Between a robot arm's cast shoulder hub and its flat steel cover, a seal is needed.

- Rim on the hub: flat, milled, 154 mm inside and about 187 mm outside.
- Cover: 2 mm steel, 183 mm across, held by six M5 screws on a 170 mm circle from 30°. All are concentric.
- Cable plugs are drawn through the 154 mm opening, so nothing may hang into it.
- The joint may stand open by up to 1.5 mm.
- Sealing to IP54 against dust and coolant; traces of oil and grease.
- 400 robots a year use one each.

A ring of 1 mm NBR sheet answers this. NBR stands oil and coolant, and cutting by laser needs no tool at 400 a year.

The ring measures 183 mm outside, the same as the cover, and 154 mm inside, flush with the opening. The band is therefore 14.5 mm wide.

The holes are 5.5 mm on the 170 mm circle. Each leaves about 5 mm of rubber toward the opening and a little under 4 mm toward the edge, so the inner part of the band seals without a break.

A groove with a round cord would seal better, but it would need another milling pass on the hub. IP54 does not ask for it. The screws squeeze the sheet to about 0.8 mm.

CAD program (build123d, mm):

```python
"""Shoulder hub gasket."""

import math
from collections import namedtuple
from build123d import *

ARM_LENGTH = 710
CLEARANCES = {3: 3.4, 4: 4.5, 5: 5.5, 6: 6.6, 8: 9, 10: 11, 12: 13.5}
GASKET_T = 1
Skim = namedtuple("Skim", "plane d")  # a round machined face
Holes = namedtuple("Holes", "plane points d depth kind sink sink_depth", defaults=(0, 0))  # kind: plain, reamed, tapped, tapped through


def across_y(y, way=1, x=0, z=0):
    return Plane((x, y, z), x_dir=(1, 0, 0), z_dir=(0, way, 0))


def polar(r, angle):
    return r * math.cos(math.radians(angle)), r * math.sin(math.radians(angle))


def circle_of(d, count, start=0):
    return [polar(d / 2, start + 360 * k / count) for k in range(count)]


Cycloid = namedtuple("Cycloid", "od flange pilot back front output_z output_d pcd screw output_pcd output_screw crank_r")
MAIN_REDUCER = Cycloid(208, 24, 176, 14, 50, 56, 156, 192, 8, 124, 10, 43)
ELBOW_REDUCER = Cycloid(159, 20, 136, 12, 40, 46, 118, 148, 6, 92, 8, 32)
ArmHub = namedtuple("ArmHub", "x r straight_to back_r back_y mouth wall reducer")
HUBS = SHOULDER_HUB, ELBOW_HUB = ArmHub(0, 113, -186, 92, -232, 77, 20, MAIN_REDUCER), ArmHub(ARM_LENGTH, 96, -166, 78, -213, 59, 16, ELBOW_REDUCER)


def hub_back(hub):
    return Skim(across_y(hub.back_y, -1, hub.x), 2 * hub.back_r + 6)


def hub_threads(hub):
    return Holes(hub_back(hub).plane, circle_of(2 * hub.mouth + 16, 6, 30), 5, 11, "tapped")


hub = SHOULDER_HUB
d = 2 * hub.back_r - 1
thickness = GASKET_T
centre = 2 * hub.mouth
points = hub_threads(hub).points
screw = 5

with BuildPart() as disc:
    with BuildSketch():
        Circle(d / 2)
        if centre:
            Circle(centre / 2, mode=Mode.SUBTRACT)
        for at in points:
            with Locations(at):
                Circle(CLEARANCES[screw] / 2, mode=Mode.SUBTRACT)
    extrude(amount=thickness)

result = disc.part
```
